When a ball carriage is pushed out of its rail, nothing holds the outer row of 5 mm balls. We need a keeper for that row, 1,000 a year, which stays in place while the carriage runs and touches neither balls nor track.

Take the balls' centre line as datum, with the carriage's middle at zero. The track has a groove 1.5 mm high, level with the ball centres, that reaches 3.9 mm outward. The row runs straight for 62 mm each side of the middle, then turns inward. Plastic end caps finish 71.5 mm each side of the middle, and the keeper may not stand out beyond them. Each cap can have a slot across its end face, and a pocket 12 mm inward of the ball line, moulded to suit your section. The pocket can run up to 3.5 mm deep from the face.

It must go on and come off by hand, without loose pieces. There is grease, and no load beyond the balls' weight.

Between the balls, which reach 2.5 mm out, and the groove's end at 3.9 mm there is 1.4 mm. A 1 mm wire with its centre 3.25 mm out leaves 0.25 mm to the balls and 0.15 mm to the groove's end.

One bent piece does the whole job. The straight runs past the balls, an arm crosses each cap, and a 2.5 mm hook turns back into the pocket. All of it lies in one plane, with bends of 1.5 mm radius on the centreline, so a simple wire bender makes it. Over the arms it measures 142.7 mm, just inside the 143 mm between cap faces.

To fit it, each hook is sprung about 2 mm outward. The straight run can't bow freely to allow this: it would go 4.6 mm toward the balls, and has 0.25 mm. So only the 15.25 mm arm and the run's last 8.85 mm, past the straight row of balls, can flex. 2 / (15.25² / 3 + 15.25 x 8.85) is a curvature of 0.0094 per mm, which gives roughly 900 MPa in 1 mm wire, and a third more, 1200 MPa, inside the tight bend. It takes about 6 N at the hook, so fingers can do it. The wire must be ordered as high-strength stainless spring wire, with a tensile strength of at least 2000 MPa: that stays elastic in bending to about 61% of it, 1220 MPa. Softer 304 would stay bent open. The stainless also needs no plating.

The part in CadQuery (millimetres):

```python
"""X retaining wire. X = 0 is the carriage's middle and Y = 0 the middle of the wire's straight run; the balls' centre line lies at Y = -3.25, and inward is -Y."""

import cadquery as cq

WIRE_D = 1
WIRE_OUT = 3.25
WIRE_IN = 12
WIRE_HOOK = 2.5
WIRE_BEND = 1.5
RETURN_L = 9.5

block_l = 124


def wire_reach(block_l):
    return block_l / 2 + RETURN_L - WIRE_D / 2 - 0.15


x, leg = wire_reach(block_l), WIRE_OUT + WIRE_IN

path = (
    cq.Workplane("XY")
    .moveTo(WIRE_HOOK - x, -leg)
    .lineTo(WIRE_BEND - x, -leg)
    .tangentArcPoint((-x, WIRE_BEND - leg), relative=False)
    .lineTo(-x, -WIRE_BEND)
    .tangentArcPoint((WIRE_BEND - x, 0), relative=False)
    .lineTo(x - WIRE_BEND, 0)
    .tangentArcPoint((x, -WIRE_BEND), relative=False)
    .lineTo(x, WIRE_BEND - leg)
    .tangentArcPoint((x - WIRE_BEND, -leg), relative=False)
    .lineTo(x - WIRE_HOOK, -leg)
)

result = (
    cq.Workplane(cq.Plane(origin=(WIRE_HOOK - x, -leg, 0), xDir=(0, 1, 0), normal=(-1, 0, 0)))
    .circle(WIRE_D / 2)
    .sweep(path)
)
```
